- The hub on which a robot arm's forearm turns about its wrist pin. Datum: the pin's axis and the link's middle plane.
- Pin: 30 mm. It runs in two flanged bushes of 34 mm outside diameter, 26 mm long, with flanges 42 mm across and 2 mm thick, one pressed in from each end.
- The forearm's side plates are 8 mm thick, with inner faces at ±52 mm and outer faces at ±60, and have 44.3 mm holes round the axis.
- The fork outside has inner faces at ±61 mm. Between it and each flange goes a shim of about 1.5 mm.
- Two inner webs have 56.2 mm holes. The link's top plate lies 22 to 28 mm from the axis.
- Load: up to 20 kN across the pin, swinging through 110°.
- Wet and gritty outdoors.
- Yearly need: 10.

Everything in the link is lined up from this hub, so I turn it from 6061 bar, which welds to the plates round it. The middle is 56 mm in diameter and 104 mm long: the webs slide over it, and its shoulders set the side plates apart. Spigots of 44 mm, 5.4 mm long, centre the plates.

The spigots stop 2.6 mm short of the plates' outer faces. A bush flange of 2 mm and a shim of 1.5 mm then end at 60.9 mm, just inside the fork's 61.

The bore is turned to 33.6 mm straight through, without a step. After welding has pulled the link about, one reamer pass to 34 mm makes both bush seats line up. A bore turned to 34 mm at once would leave the reamer nothing to cut, so it starts 0.4 mm under. Each bush takes 10 kN on 30 × 26 mm, or 13 MPa. Once reamed, the wall is 11 mm in the middle and 5 mm at the spigots, where the side plates surround it. The chamfers are turned to 1 mm, of which the reamer leaves 0.8 mm to lead the bushes in.

CAD program (build123d, mm):

```python
"""Forearm boss."""

import math
from build123d import *

CHEEK_Y, CHEEK_T = 79, 15
HALF = {"pedestal": CHEEK_Y + CHEEK_T, "boom": 78, "jib": 69, "forearm": 60, "hand": 51}
LINK_T = 8
KNUCKLE_R = 28
SPIGOT = 44
BUSH_SEAT = 34
REAMING = 0.4  # left in the bore's diameter, and reamed out after welding
BOSS_SUNK = 2.6


def closed(bends):
    """The face inside straights that join bends, each a single point or an arc's three."""
    edges = [Edge.make_three_point_arc(*bend) for bend in bends if len(bend) == 3]
    edges += [Edge.make_line(a[-1], b[0]) for a, b in zip(bends, bends[1:] + bends[:1]) if (a[-1] - b[0]).length > 1e-6]
    return Face(Wire.combine(edges)[0])


def outline(*corners):
    """A polygon through corners (x, y) or (x, y, fillet radius)."""
    points, bends = [Vector(*c[:2]) for c in corners], []
    for k, (corner, p) in enumerate(zip(corners, points)):
        if len(corner) < 3 or not corner[2]:
            bends.append([p])
            continue
        a, b = (points[k - 1] - p).normalized(), (points[(k + 1) % len(points)] - p).normalized()
        half, r = math.acos(a.dot(b)) / 2, corner[2]
        bends.append([p + a * (r / math.tan(half)), p + (a + b).normalized() * (r / math.sin(half) - r), p + b * (r / math.tan(half))])
    return closed(bends)


def turned(*corners, mode=Mode.ADD):
    """Revolves the half section (r, z) about z."""
    revolve(Plane.XZ * outline(*corners), Axis.Z, mode=mode)


link = "forearm"

with BuildPart() as boss:
    inner, end, r = HALF[link] - LINK_T, HALF[link] - BOSS_SUNK, SPIGOT / 2
    half = [((BUSH_SEAT - REAMING) / 2, end - 0.8 - REAMING / 2), (BUSH_SEAT / 2 + 0.8, end), (r - 0.5, end), (r, end - 0.5), (r, inner), (KNUCKLE_R, inner)]
    turned(*half, *[(x, -z) for x, z in half[::-1]])

result = boss.part
```
